A crank drive that lifts 600 kg racks must stand upright on a robot's cast chassis, and this part holds it there, 1,000 times a year. Measured from the middle of the chassis seat, the crank's axis lies 70 mm up; the reducer has a 100 mm nose, a 132 mm flange and eight M6 screws on a 118 mm circle, which pass through into a bearing housing on the far side, and the seat has M8 clearance holes at ±33 and ±58 mm and 6 mm locating pins at ±46 mm, all in one line. The drive rod pushes parallel to that line, 54 mm to one side of it, with up to 7 kN, and tips the drive with up to 650 N·m about the seat.

The push tries to tip the drive over the end of its foot. Four M8 bolts, 9, 34, 100 and 125 mm from there, share the 650 N·m: 650,000 x 125 / 26,862 = 3.0 kN on the outermost, well within a preloaded bolt.

I cut it from 20 mm 6061 plate by laser, then face the foot and bore the reducer's seat from it, so that the axis stands at its height. The outline is a 134 wide foot under a round head of the same width, just larger than the reducer's flange.

The bolts come from below into threads 17 deep in the foot's edge. With its drill point such a hole is 22 deep, and under the middle of the 100 bore there are only 20 mm of metal, but at ±33 there are 32. Two dowel holes between the bolts fix the position and help to take the twist of 7,000 x 0.054 = 378 N·m.

The part in FreeCAD (millimetres):

```python
"""Lift bracket. The origin lies on the crank's axis, in the face that the reducer's flange lies on; y points up, and the chassis seat is at y = -70."""

import math
import FreeCAD as App
import Part
from FreeCAD import Vector


def sin(degrees):
    return math.sin(math.radians(degrees))


def cos(degrees):
    return math.cos(math.radians(degrees))


def tan(degrees):
    return math.tan(math.radians(degrees))


def ring(radius, count, start=0):
    return [(radius * cos(start + 360 * k / count), radius * sin(start + 360 * k / count)) for k in range(count)]


PITCH = {3: 0.5, 4: 0.7, 5: 0.8, 6: 1, 8: 1.25}  # ISO 261
CLEAR = {3: 3.4, 4: 4.5, 5: 5.5, 6: 6.6, 8: 9}  # ISO 273
CORE = {3: 2.5, 4: 3.3, 5: 4.2, 6: 5, 8: 6.8}  # tap drills
POINT = 140
FOOT_THREAD = 17
PAD_Z = 45
ARM_T = 20
CRANK_AT = (215, 115)
LEAD = 0.5
DOWEL = (6, 16)
BRACKET_FOOT, BRACKET_BOLT, BRACKET_DOWEL = 134, (-58, -33, 33, 58), (-46, 46)
LIFT_GEAR = dict(flange=132, circle=118, screw=6, nose=100)
DOWN = Vector(0, 0, -1)


def drill_depth(d, depth, chip_room=3):
    return depth + chip_room * PITCH[d]


def tapped(d, depth, chip_room=3):
    """A blind thread at its major diameter, and the drilled hole below it."""
    core, deep = CORE[d] / 2, drill_depth(d, depth, chip_room)
    thread = Part.makeCylinder(d / 2, depth, Vector(0, 0, 0), DOWN)
    drilled = Part.makeCylinder(core, deep - depth, Vector(0, 0, -depth), DOWN)
    tip = Part.makeCone(core, 0, core / tan(POINT / 2), Vector(0, 0, -deep), DOWN)
    return thread.multiFuse([drilled, tip])


def dowel_hole(held=DOWEL[1] / 2, spare=1):
    """Reamed half a millimetre deeper than the dowel, and drilled deeper still by spare."""
    r, depth = DOWEL[0] / 2, held + 0.5
    lead = Part.makeCone(r + LEAD, r, LEAD, Vector(0, 0, 0), DOWN)
    reamed = Part.makeCylinder(r, depth - LEAD, Vector(0, 0, -LEAD), DOWN)
    drilled = Part.makeCylinder(r - 0.1, spare, Vector(0, 0, -depth), DOWN)
    tip = Part.makeCone(r - 0.1, 0, (r - 0.1) / tan(POINT / 2), Vector(0, 0, -depth - spare), DOWN)
    return lead.multiFuse([reamed, drilled, tip])


def bored(d, length):
    """A bore from z = 0 down, with lead-in chamfers."""
    r = d / 2
    near = Part.makeCone(r + LEAD, r, LEAD, Vector(0, 0, 0), DOWN)
    middle = Part.makeCylinder(r, length - 2 * LEAD, Vector(0, 0, -LEAD), DOWN)
    far = Part.makeCone(r, r + LEAD, LEAD, Vector(0, 0, LEAD - length), DOWN)
    return near.multiFuse([middle, far])


def reducer_holes(gear):
    return ring(gear["circle"] / 2, 8, 22.5)


def foot_holes(bolts, dowels, foot):
    """Threads and dowel holes in the edge on which a plate stands."""
    holes = [(x, tapped(8, FOOT_THREAD)) for x in bolts] + [(x, dowel_hole()) for x in dowels]
    for x, hole in holes:
        hole.Placement = App.Placement(Vector(x, foot, ARM_T / 2), App.Rotation(Vector(1, 0, 0), 90))
    return [hole for _, hole in holes]


def bracket_outline():
    foot, r = PAD_Z - CRANK_AT[1], LIFT_GEAR["flange"] / 2 + 1
    right, left = Vector(BRACKET_FOOT / 2, 0, 0), Vector(-BRACKET_FOOT / 2, 0, 0)
    right_foot, left_foot = Vector(BRACKET_FOOT / 2, foot, 0), Vector(-BRACKET_FOOT / 2, foot, 0)
    return Part.Face(Part.Wire([
        Part.LineSegment(left_foot, right_foot).toShape(),
        Part.LineSegment(right_foot, right).toShape(),
        Part.Arc(right, Vector(0, r, 0), left).toShape(),
        Part.LineSegment(left, left_foot).toShape(),
    ]))


body = bracket_outline().extrude(Vector(0, 0, ARM_T))
body = body.cut(bored(LIFT_GEAR["nose"], ARM_T).translated(Vector(0, 0, ARM_T)))
for x, y in reducer_holes(LIFT_GEAR):
    body = body.cut(Part.makeCylinder(CLEAR[LIFT_GEAR["screw"]] / 2, ARM_T, Vector(x, y, 0)))
for hole in foot_holes(BRACKET_BOLT, BRACKET_DOWEL, PAD_Z - CRANK_AT[1]):
    body = body.cut(hole)

result = body
Part.show(result)
```
